- Hand knob of a bath's drain valve. Turning it unscrews a plug that has the outlet nozzle in its middle. 2,000 a year.
- Lengths are in mm outward from the front panel, with the valve shut.
- It is fixed to the plug's knurl, 15 across, from 2.5 to 9.
- The nozzle, 11 across and tapered over its last 5, continues from there to 26. A hose of 8 bore is pushed onto it by hand and stays on while the knob turns.
- Under the knob is a fixed hexagon, 24 across flats and 2 high. The panel round it has weld marks within 30 across, which should be hidden.
- Torque: about 0.5 N m by bare, possibly wet fingers. The valve opens in 1.5 turns, moving out 2.25.
- Fluid is drained below 40 °C; drips of water and glycol

The knob has to give fingers leverage, yet leave the nozzle in its middle free for a hose.

Its foot is 35 mm across. There, 0.5 N m takes 0.5 / 0.0175 = 29 N at the rim; on the bare 15 mm knurl it would take 67 N. The foot also hides the weld marks and clears the panel by 0.6 mm.

A smooth outside would be too slippery for wet fingers: with friction of about 0.2, finger and thumb would have to pinch it with 0.5 / (0.2 × 0.035) = 71 N, about all that many hands can give. So twelve ribs run along it from the foot to just below the mouth, 1 mm high and up to 1.5 mm wide, for the fingers to push against. Over them the foot is 37 mm across.

The knob ends 18 mm from the panel, where it has narrowed to 27 mm, so 8 mm of nozzle stands out. Round the nozzle is a recess 22 mm wide at its floor, which leaves 5.5 mm on every side for the hose's wall.

A hub with a wall of about 2 mm is pressed on the knurl. Its bore is 0.08 mm tighter at mid-length, which grips. Four ribs, 1.1 mm thick, join hub and shell. They and the hub start at 2.5 mm, so they turn 0.5 mm above the fixed hexagon.

It is moulded in ABS, tough enough for a knob that meets only cool drips. Shell and hub are almost equally thick, the ribs are thin and the outer ones stand clear of the inner, so the outside doesn't sink.

CAD program (FreeCAD, mm):

```python
"""Drain cap."""

import math

import FreeCAD as App
import Part
from FreeCAD import Vector

DRAFT = 1
ROOT = 0.7
DRAIN_CAP_D = 35
DRAIN_CAP_L = 18
CAP_GAP = 0.6
KNURL_R = 7.5
KNURL_Z = (2.5, 9)
DRAIN_MOUTH, DRAIN_SHELL, DRAIN_RIB, DRAIN_RIBS = 13.5, 2.2, 1.1, 4
GRIP_H, GRIP_W, GRIPS = 1, 1.5, 12  # ribs on the outside
ORIGIN, Z_AXIS = Vector(0, 0, 0), Vector(0, 0, 1)


def turned(*points):
    """Revolves a profile of (radius, z) about z."""
    profile = [Vector(r, 0, z) for r, z in points]
    return Part.Face(Part.makePolygon(profile + profile[:1])).revolve(ORIGIN, Z_AXIS, 360)


def drain_dome(inset):
    """The drain cap's outside, or the room inside its shell."""
    foot = Vector(DRAIN_CAP_D / 2 - inset, 0, CAP_GAP)
    mouth = Vector(DRAIN_MOUTH - inset, 0, DRAIN_CAP_L)
    chord = mouth - foot
    bulge = Vector(chord.z, 0, -chord.x) * (0.7 / chord.Length)
    arc = Part.Arc(foot, (foot + mouth) * 0.5 + bulge, mouth).toShape()
    lines = Part.makePolygon([mouth, Vector(0, 0, DRAIN_CAP_L), Vector(0, 0, CAP_GAP), foot])
    return Part.Face(Part.Wire([arc] + lines.Edges)).revolve(ORIGIN, Z_AXIS, 360)


def drain_grip():
    """A rib on the outside, at -x. It narrows toward the mouth for draft, and slopes off below the rounded edge."""
    start, end = DRAIN_CAP_D / 2 - DRAIN_MOUTH, DRAIN_CAP_L - 1
    wide = GRIP_W / 2
    narrow = wide - (end - start) * math.tan(math.radians(DRAFT / 2))
    corners = [Vector(-DRAIN_MOUTH, y, z) for y, z in ((-wide, start), (wide, start), (narrow, end), (-narrow, end))]
    blade = Part.Face(Part.makePolygon(corners + corners[:1])).extrude(Vector(-DRAIN_MOUTH, 0, -DRAIN_MOUTH))
    return drain_dome(-GRIP_H).common(blade)


def drain_recess():
    """The room round the nozzle, into which the hose goes."""
    recess = Part.makeCone(
        KNURL_R + DRAIN_SHELL + 1.3,
        DRAIN_MOUTH - DRAIN_SHELL + 0.2,
        DRAIN_CAP_L - KNURL_Z[1],
        Vector(0, 0, KNURL_Z[1]),
    )
    foot = [e for e in recess.Edges if e.BoundBox.ZMax < KNURL_Z[1] + 0.01]
    return recess.makeFillet(ROOT, foot)


def star(z, grow):
    """The outline of hub and ribs at height z, grown outwards by the draft."""
    radius = hub - 0.15 + grow
    half = DRAIN_RIB / 2 + grow
    root = ROOT - grow
    end = 1.5 * DRAIN_MOUTH + grow

    # centre of the root fillet between the hub and a rib
    cy = DRAIN_RIB / 2 + ROOT
    reach = hub - 0.15 + ROOT
    cx = math.sqrt(reach**2 - cy**2)
    tx, ty = cx * radius / reach, cy * radius / reach
    way = Vector(-cx / reach, -cy / reach - 1, 0).normalize()
    mx, my = cx + root * way.x, cy + root * way.y

    edges = []
    step = 360 / DRAIN_RIBS
    for i in range(DRAIN_RIBS):
        turn = math.radians((i + 0.5) * step)

        def p(x, y, a=turn):
            return Vector(x * math.cos(a) - y * math.sin(a), x * math.sin(a) + y * math.cos(a), z)

        following = p(tx, -ty, turn + math.radians(step))
        between = p(radius, 0, turn + math.radians(step / 2))
        edges += [
            Part.Arc(p(tx, -ty), p(mx, -my), p(cx, -half)).toShape(),
            Part.LineSegment(p(cx, -half), p(end, -half)).toShape(),
            Part.LineSegment(p(end, -half), p(end, half)).toShape(),
            Part.LineSegment(p(end, half), p(cx, half)).toShape(),
            Part.Arc(p(cx, half), p(mx, my), p(tx, ty)).toShape(),
            Part.Arc(p(tx, ty), between, following).toShape(),
        ]
    return Part.Wire(edges)


(low, high), hub = KNURL_Z, KNURL_R + DRAIN_SHELL

cap = drain_dome(0)
cap = cap.makeFillet(1, [e for e in cap.Edges if e.BoundBox.ZMin > DRAIN_CAP_L - 0.01 and len(e.Vertexes) == 1])

# ribs for wet fingers to push against; each inner rib lies midway between two of them
cap.rotate(ORIGIN, Z_AXIS, 180 / GRIPS)  # brings the round face's seam between two ribs
grip = drain_grip()
for _ in range(GRIPS):
    cap = cap.fuse(grip)
    grip.rotate(ORIGIN, Z_AXIS, 360 / GRIPS)

# cored, but for thin ribs between shell and hub
grow = DRAIN_CAP_L * math.tan(math.radians(DRAFT / 2))
spider = Part.makeLoft([star(low, 0), star(low + DRAIN_CAP_L, grow)], True, True)
hollow = drain_dome(DRAIN_SHELL).cut(spider)
rib_edges = []
for edge in hollow.Edges:
    c = edge.CenterOfMass
    if high < c.z < DRAIN_CAP_L - 1 and math.hypot(c.x, c.y) > hub + 1 and abs(c.y) > 1:
        rib_edges.append(edge)
hollow = hollow.makeFillet(ROOT, rib_edges)

cap = cap.cut(hollow)
cap = cap.cut(drain_recess())
cap = cap.cut(turned((0, low), (KNURL_R, low), (KNURL_R - 0.04, (low + high) / 2), (KNURL_R, high), (0, high)))

result = cap
Part.show(result)
```
